A robot offers its hand for a high-five, and it senses the touch when skin bridges two fingers. Each hand is a flat box, 13 mm thick, with one of your plates on either side. With two hands per robot that is 200 plates a year.

Datum: the middle of the wrist end. Two cross-walls, 11 mm wide, stand between the plates, starting at 0 and 7.5 mm. A straw comes in along the centre line and ends at 9 mm; in the offered hand, two 0.8 mm wires leave it there and turn outwards, one to each finger. Thin paper is glued round the edge of both plates to close the box, and on the offered hand conductive tape runs over it on each finger, round the tip and 8 mm down the inner side.

An upright palm must touch both tips at once, and a child's finger poked between them should also work. The tips may be pressed with 1 N. The two fingers must stay electrically apart.

I draw the hand as an open claw: two equal fingers with a jaw between them. It is 28 mm wide and 30 mm long. Both tips end at the same height, so a flat palm meets them together.

The jaw is 11 mm wide, which keeps the tapes well apart and still lets a small finger touch both. Its straight sides run from the tips down to 18 mm, longer than the 8 mm of tape. The bottom of the jaw is at 14.5 mm, so the wires have 5.5 mm beyond the straw to turn outwards.

The wrist end is 13 mm wide and covers the cross-walls. All corners but the two at the wrist end are rounded to 0.6 mm so that the paper edge can follow them. At its root a finger is 8.5 mm wide. The board is mostly air between its liners, so I count only these, four of 0.25 mm over the two plates: 1 x 8.5² / 6 = 12 mm³. 1 N at the tip, 12 mm away, gives 12 / 12 = 1 MPa, a small part of what kraft paper bears. So 1.5 mm E-flute board is ample, and a laser cuts the outline without a die.

The part in OpenSCAD (millimetres):

```openscad
// Hand plate.

$fn = 96;

BOARD = 1.5;  // kraft E-flute board; the flutes between its two liners are drawn solid
HAND_R = 0.6;
HAND_L = 30;
FINGER = [[6.5, 0], [14, 8], [14, 22], [7, HAND_L], [5.5, HAND_L], [5.5, 18]];
HAND_POINTS = [
    each FINGER,
    [0, 14.5],
    for (i = [len(FINGER) - 1 : -1 : 0]) [-FINGER[i].x, FINGER[i].y]
];

function unit(v) = v / norm(v);

// Arc of radius r that rounds corner p between its neighbours a and b
function fillet(a, p, b, r) =
    let (
        u = unit(a - p),
        v = unit(b - p),
        half = acos(u * v) / 2,
        centre = p + unit(u + v) * r / sin(half),
        start = p + u * r / tan(half) - centre,
        from = atan2(start.y, start.x),
        turn = sign(cross(p - a, b - p)) * (180 - 2 * half),
        steps = ceil($fn * abs(turn) / 360)
    )
    [for (i = [0 : steps])
        let (t = from + turn * i / steps)
        centre + r * [cos(t), sin(t)]];

module outline() {
    n = len(HAND_POINTS);
    // the two corners at the wrist stay sharp
    polygon([
        for (i = [0 : n - 1])
            let (p = HAND_POINTS[i])
            each (p.y > BOARD
                ? fillet(HAND_POINTS[(i + n - 1) % n], p, HAND_POINTS[(i + 1) % n], HAND_R)
                : [p])
    ]);
}

module hand() {
    linear_extrude(height = BOARD)
        outline();
}

hand();
```
